On top of a coating robot's elbow, a compressed-air fitting has to stand on a raised pad and stay tight to IP67 when someone tugs its 4 mm tube with 50 N. The pad's top is 31 mm square, with a 16 mm hole in its middle and four blind M3 threads, which take 4.7 mm of screw, on a 22 mm square, under a gasket 0.8 mm thick when squeezed; the next fitting's flange begins 40 mm from the hole's centre. The air fitting has 13 mm of M6 thread, a 10 mm hexagon and its own sealing ring, and is locked from below by a thin M6 nut inside the hole; design the piece that joins it to the pad, 300 a year.

This is a flat adapter, so I laser cut it from 3 mm 5052 sheet, tap the middle and anodise it. A turned or milled flange would do nothing more.

The M6 thread gets only three turns in the sheet. That places the fitting, and the nut below carries the pull. The nut's hexagon is 11.5 mm over its corners and sits freely in the 16 mm hole.

At 36 mm square with 3 mm corners, the plate overhangs the pad by 2.5 mm all round and shields the gasket's edge from a direct jet. It ends 22 mm short of the neighbouring flange. Four 3.4 mm holes match the pad's threads, and a 50 N pull straight up comes to about 12 N a screw.

CAD program (CadQuery, mm):

```python
"""Air plate."""

import cadquery as cq

CLEARANCE = {3: 3.4, 4: 4.5, 5: 5.5, 6: 6.6}
PAD_SCREWS = 22
PAD_PLATE = 36
AIR_PLATE_T = 3.04

plate = (
    cq.Workplane("XY")
    .rect(PAD_PLATE, PAD_PLATE)
    .extrude(AIR_PLATE_T)
    .edges("|Z")
    .fillet(3)
)

# pad screws
plate = (
    plate.faces(">Z")
    .workplane(origin=(0, 0, AIR_PLATE_T))
    .rarray(PAD_SCREWS, PAD_SCREWS, 2, 2)
    .hole(CLEARANCE[3])
)

# air fitting
plate = plate.faces(">Z").workplane(origin=(0, 0, AIR_PLATE_T)).hole(6)

result = plate
```
